This hinged cover closes the top rear of a shielded jack, drives its wire cap and locks to the cover below. In mm, x runs rearward from the jack's face, y from the middle, z up from the seam. Pins of 1.9 at x 16.3, z 7.5 stand from y ±7.25 to ±7.95. Two cap pads, y ±4.4 to ±6.4 and z 5 to 8.5, must be pushed 2.4 forward to x 27.25 with 80 N. The lower cover has rigid teeth at y ±5.85 to ±6.75, with catches at z -6.0 that reach x 32.8; it yields upward by 1 degree at the click. A sprung cable clamp travels 3.0 vertically inside, on guides at x 30.3 to 32.3, y ±3.2 to ±4.45, and posts at x 28.25 to 29.35, y ±2.8 to ±3.8, whose tips are spread from above. Its spring is 3.4 across, at x 29.8. Fingers squeeze the top. The cover opens by 74 degrees, until it meets the body's top rear edge at x 16, z 9.6. The wires are cut off at the cap's top, and a glued film, 3.4 by 12.0 and 0.125 thick, insulates the roof above them. We build 1,000,000 a year.

Cam loads, a lock and a closed shield in one thin cover point to die-cast zinc, nickel plated. The die parts at the seam, with slides for the pivot holes and for the back with its lock windows.

The cheeks are 0.8 thick at the seam and the roof 1.1, or 0.7 in the recess for the film over the cut wires. Cams of radius 12 drive the pads and end in flats at x 27.2, which hold the cap with 0.05 of squeeze.

Two lock arms, 1.35 thick, hang down to z -7.5. Their windows end at z -6.3, which leaves 0.3 of play at the teeth. The arms hardly flex; 0.7 ramps at their tips lead them over while the lower cover yields. Sloping lips, 0.35 high, centre the two covers and overlap the seam.

The thick rear block has guide ways and a round seat for the clamp's spring. Two wells, open at the top, give access to spread the post tips, which then rest on floors at z 6.5. Three ribs 0.3 high give the fingers grip.

CAD program (FreeCAD, mm):

```python
"""Upper wing."""

import math

import FreeCAD as App
import Part
from FreeCAD import Vector

DRAFT, CORE_DRAFT = 0.5, 1.0  # the second inside the castings
GAP = 0.05
SIDES = (1, -1)
NOSE_W = 14.5
CAP_H = 17.0
CAP_X = (20.6, 27.0)
CAP_PAD_H = 0.25
WING_W, WING_H, CHEEK_Y, ROOF_T = 16.6, 9.8, 7.5, 1.1
PIVOT_X = 16.3
PIVOT_Z = 7.5
PIN_D = 1.9
PIN_END = 7.95
PIVOT_HOLE = 2.0
PIVOT_SNAP = 0.2  # a groove inside each cheek leads to the hole, so that it springs only this far over its pin
PINCH, PINCH_R = 0.045, 1.7  # round the holes the cheeks press on the body, and earth the wings
CHEEK_FOOT, CHEEK_TOP = (14.05, 3.9), (14.3, 8.7)  # the front edge leans for the die's shut-off
CHEEK_NOTCH = ((16.2, 0), (16.0, 2.5), CHEEK_FOOT)
SEAM_END, WING_END, SEAM_DROP = 30.1, 32.2, 2.2
LIP_X, LIP_T, LIP_H, LIP_LEAN = 17.5, 0.25, 0.35, 22  # the wings overlap at the seam, which centres them and closes the shield
ROOF_X = 19.5
STOP_X, STOP_Y, STOP_Z = (18.0, 20.4), (5.45, 6.7), (7.45, 8.2, 9.3)  # opening stops of the upper wing
CAM_X = CAP_X[1] + CAP_PAD_H - GAP
CAM_Z = 6.5
CAM_R = 12.0
CAM_NOSE = (28.3, 1.6)
RECESS_X, RECESS_W, RECESS_DEPTH = (20.4, 24.0), 12.2, 0.4  # over the cut wires
GRIPS, GRIP_W, GRIP_H = ((20.7, 4.4), (23.0, 6.4), (25.3, 8.4)), 0.7, 0.3  # x and length
WELL_X, WELL_Y, WELL_FLOOR = (28.1, 29.5), (2.3, 4.6), 6.5
NICHE_X, NICHE_Y, NICHE_FLOOR = 28.0, (5.3, 7.5), 5.8
NICHE_R = 1.2
BACK_X, BACK_CHAMFER = (32.5, 34.0), 2.5
LOCK_X, LOCK_Y, LOCK_END, LOCK_RAMP = (32.3, 33.65), 4.7, -7.5, 0.7  # the ramp lets the lower wing shut last
EYE_Y, EYE_Z = (5.6, 7.0), (-6.3, -4.8)
TOOTH_HOOK = 0.2
CAP_LIFT = 0.1  # the shut lower wing lifts the cap by its play
SADDLE_W, SADDLE_T, FLANGE_X = 7.6, 1.2, (37.0, 37.9)
CLAMP_SADDLE = (2.0, 1.25, 5.0, 2.1)
CLAMP_LIFT, CLAMP_DROP = 3.0, 2.3  # the clamp's travel, and how much lower it slides in
GUIDE_X, GUIDE_Y, GUIDE_TOP = (30.3, 32.3), (3.2, 4.45), 4.6
POST_X = (28.25, 29.35)
POST_Y = (2.8, 3.8)
SPRING_X = 29.8
SPRING_D = 3.4
SPRING_Z = (2.65, 9.1)


def across(size):
    return -size / 2, size / 2


def grown(span, by):
    return span[0] - by, span[1] + by


def side(s, span):
    """A span on the plus side (s = 1) or mirrored (s = -1)."""
    return s * span[0], s * span[1]


def block(x, y, z, draft=0):
    """A boss or pocket between limits. With draft it narrows from the first to the second limit of z."""
    a, b, height = abs(x[1] - x[0]) / 2, abs(y[1] - y[0]) / 2, abs(z[1] - z[0])
    inset = height * math.tan(math.radians(draft))
    wedge = Part.makeWedge(-a, 0, -b, inset - b, inset - a, a, height, b, b - inset, a - inset)
    # a wedge narrows along its y
    wedge = wedge.rotated(Vector(0, 0, 0), Vector(1, 0, 0), 90 if z[1] > z[0] else -90)
    return wedge.translated(Vector(sum(x) / 2, sum(y) / 2, z[0]))


def prism(points, y):
    """An outline in x and z, extruded between limits of y."""
    corners = [Vector(px, y[0], pz) for px, pz in points]
    return Part.Face(Part.makePolygon(corners + corners[:1])).extrude(Vector(0, y[1] - y[0], 0))


UPPER_OUTLINE = [CHEEK_TOP, (15.2, WING_H), (30.9, WING_H), (WING_END - 0.15, 8.7), (WING_END - 0.1, 4.2),
                 (LOCK_X[1], 0), (LOCK_X[1] - 0.1, LOCK_END), (LOCK_X[0] + LOCK_RAMP, LOCK_END), (LOCK_X[0] + GAP, LOCK_END + LOCK_RAMP),
                 (LOCK_X[0], -SEAM_DROP)]

roof, far = WING_H - ROOF_T, FLANGE_X[1]

# two cheeks with pivot holes, the roof, and the cam that drives the cap
wing = (
    block((0, far), across(WING_W), (0, WING_H), DRAFT)
    .fuse(block((0, far), across(WING_W), (0, -WING_H), DRAFT))
    .common(prism([*CHEEK_NOTCH, *UPPER_OUTLINE, (SEAM_END, 0)], across(2 * WING_W)))
)
wing = wing.makeFillet(
    0.25, [e for e in wing.Edges if abs(e.CenterOfMass.y) > CHEEK_Y and e.CenterOfMass.z > roof + 0.1]
)

cam_points = [CAM_NOSE, (SEAM_END, 0), (far, 0), (far, WING_H), (ROOF_X, WING_H), (ROOF_X, roof), (CAM_X, roof), (CAM_X, CAM_Z)]
cam_points = [Vector(x, -WING_W, z) for x, z in cam_points]
nose, top = cam_points[0], cam_points[-1]
chord = nose - top
sagitta = CAM_R - math.sqrt(CAM_R**2 - (chord.Length / 2) ** 2)
middle = (top + nose) * 0.5 + Vector(-chord.z, 0, chord.x) * (sagitta / chord.Length)
cam_wire = Part.Wire(Part.makePolygon(cam_points).Edges + [Part.Arc(top, middle, nose).toShape()])
cam = Part.Face(cam_wire).extrude(Vector(0, 2 * WING_W, 0))
cam_corners = [Vector(CAM_X, 0, CAM_Z), Vector(CAM_NOSE[0], 0, CAM_NOSE[1])]
cam = cam.makeFillet(
    1.0, [e for e in cam.Edges if any((e.CenterOfMass - corner).Length < 0.01 for corner in cam_corners)]
)

core = block((0, far), across(2 * CHEEK_Y), (0, WING_H), CORE_DRAFT).cut(cam)
for s in SIDES:
    core = core.cut(block((0, PIVOT_X + PINCH_R), side(s, (NOSE_W / 2 - PINCH, WING_W)), (PIVOT_Z - PINCH_R, WING_H)))
core = core.fuse(
    block(grown((PIVOT_X, PIVOT_X + GAP), PIVOT_HOLE / 2 + 0.1), across(2 * (PIN_END - PIVOT_SNAP + GAP)), (0, PIVOT_Z), DRAFT)
)
wing = wing.cut(core).cut(block(RECESS_X, across(RECESS_W), (roof, roof + RECESS_DEPTH)))

# The cams draw the wing back, so that the front of the hole bears on the pin.
pivot_hole = Part.makeCylinder(
    PIVOT_HOLE / 2, 2 * WING_W, Vector(PIVOT_X + (PIVOT_HOLE - PIN_D) / 2, WING_W, PIVOT_Z), Vector(0, -1, 0)
)
wing = wing.cut(pivot_hole)

# houses the clamp
back = block((WELL_X[1], BACK_X[1]), across(2 * NICHE_Y[0]), (0, WING_H), DRAFT)
back_edge = max(back.Edges, key=lambda e: e.CenterOfMass.x + e.CenterOfMass.z)
back = back.makeChamfer(BACK_CHAMFER, [back_edge]).cut(block((0, SEAM_END + 1), across(WING_W), (0, GUIDE_TOP)))
wing = wing.fuse(back)

niche_h = WING_H - NICHE_FLOOR
niche_corner = block((NICHE_X - 1, NICHE_X + NICHE_R), (NICHE_Y[0] - 1, NICHE_Y[0] + NICHE_R), (NICHE_FLOOR - 1, WING_H + 1))
niche_round = Part.makeCone(
    NICHE_R - niche_h * math.tan(math.radians(DRAFT)), NICHE_R, niche_h,
    Vector(NICHE_X + NICHE_R, NICHE_Y[0] + NICHE_R, NICHE_FLOOR),
).common(niche_corner)
niche = (
    block((NICHE_X, 40), NICHE_Y, (WING_H, NICHE_FLOOR), DRAFT)
    .cut(niche_corner)
    .fuse(niche_round)
    .removeSplitter()
    .cut(prism([(NICHE_X + 2, NICHE_FLOOR - 1), (NICHE_X - 1, NICHE_FLOOR + 2), (NICHE_X - 1, NICHE_FLOOR - 1)],
               across(2 * WING_W)))  # leaves a wall behind the cam
)
wing = wing.cut(niche).cut(niche.mirror(Vector(0, 0, 0), Vector(0, 1, 0)))

wing = wing.cut(block((CAM_X, 40), across(2 * LOCK_Y + 0.3), (LOCK_END, 0), CORE_DRAFT))

# way for the cable
wing = wing.cut(Part.makeCylinder(LOCK_Y, BACK_X[0] - CAM_X, Vector(BACK_X[0], 0, 0), Vector(-1, 0, 0)))

# way for the clamp
crown, _, radius, _ = CLAMP_SADDLE
half = SADDLE_W / 2 + 0.15
clamp_outline = [(half + 0.03, 0), (half - 0.07, 9), (-half + 0.07, 9), (-half - 0.03, 0), (half + 0.03, 0)]
clamp_way = Part.makeCylinder(
    radius + SADDLE_T + 0.1, BACK_X[1] - CAM_X, Vector(BACK_X[1], 0, crown - radius + CLAMP_LIFT), Vector(-1, 0, 0)
).common(
    Part.Face(Part.makePolygon([Vector(CAM_X, y, z) for y, z in clamp_outline])).extrude(Vector(BACK_X[1] - CAM_X, 0, 0))
)
wing = wing.cut(clamp_way)
wing = wing.cut(block((GUIDE_X[0], BACK_X[1]), across(2 * GUIDE_Y[1] + 0.3), (0, GUIDE_TOP - CLAMP_DROP + 0.1)))

# spring seat
spring_r = SPRING_D / 2 + 0.25
wing = wing.cut(
    Part.makeCone(spring_r, spring_r - SPRING_Z[1] * math.tan(math.radians(CORE_DRAFT)), SPRING_Z[1], Vector(SPRING_X, 0, 0))
)
wing = wing.fuse(block((RECESS_X[1], CAM_X), across(2), (CAP_H / 2 + CAP_LIFT, WING_H - ROOF_T)))  # rests on the cap if shut first

# seam lips
lips = block((LIP_X, SEAM_END - 0.2), across(2 * (CHEEK_Y + LIP_T)), (0, -LIP_H), LIP_LEAN).cut(
    block((LIP_X, SEAM_END), across(2 * CHEEK_Y), (0, -LIP_H))
)
wing = wing.fuse(lips)

# The window in a lock arm; its lower face hooks behind the tooth.
EYE = [(LOCK_X[0], EYE_Z[0]), (BACK_X[1], EYE_Z[0] - TOOTH_HOOK * (BACK_X[1] - LOCK_X[0])),
       (BACK_X[1], EYE_Z[1]), (LOCK_X[0], EYE_Z[1])]
# meets the body's back when the wing is open
STOP = [(STOP_X[0], STOP_Z[0]), (ROOF_X, STOP_Z[0]), (ROOF_X, STOP_Z[2]), (STOP_X[0], STOP_Z[1])]

for s in SIDES:
    wing = (
        wing.cut(block(grown(GUIDE_X, 0.2), side(s, grown(GUIDE_Y, 0.2)), (0, GUIDE_TOP + CLAMP_LIFT), CORE_DRAFT))
        .cut(block(WELL_X, side(s, WELL_Y), (WING_H, WELL_FLOOR), DRAFT))
        .cut(block(grown(POST_X, 0.1), side(s, grown(POST_Y, 0.1)), (GUIDE_TOP - 1, WELL_FLOOR)))
        .fuse(block((LOCK_X[1] - 0.5, LOCK_X[1] + 0.1), side(s, (LOCK_Y + 0.2, NICHE_Y[0])), (0, EYE_Z[0]), DRAFT))  # bead on the lock arm
        .cut(prism(EYE, side(s, EYE_Y)))
        .fuse(block((ROOF_X, STOP_X[1]), side(s, (STOP_Y[0], CHEEK_Y + 0.1)), STOP_Z[::2]))
        .fuse(prism(STOP, side(s, STOP_Y)))
    )
wing = wing.removeSplitter()

wing = wing.makeFillet(
    1.0, [e for e in wing.Edges if e.CenterOfMass.z < LOCK_END + 0.01 and e.BoundBox.YLength < 0.01]
)  # tips of the lock arms

for x, length in GRIPS:
    r, end = GRIP_W / 2, (length - GRIP_W) / 2
    a, b = Vector(x + r, -end, WING_H), Vector(x + r, end, WING_H)
    c, d = Vector(x - r, end, WING_H), Vector(x - r, -end, WING_H)
    slot = Part.Wire([
        Part.LineSegment(a, b).toShape(),
        Part.Arc(b, Vector(x, end + r, WING_H), c).toShape(),
        Part.LineSegment(c, d).toShape(),
        Part.Arc(d, Vector(x, -end - r, WING_H), a).toShape(),
    ])
    grip = Part.Face(slot).extrude(Vector(0, 0, GRIP_H))
    grip = grip.makeFillet(GRIP_H - GAP, [e for e in grip.Edges if e.CenterOfMass.z > WING_H + GRIP_H - 0.01])
    wing = wing.fuse(grip)

result = wing
Part.show(result)
```
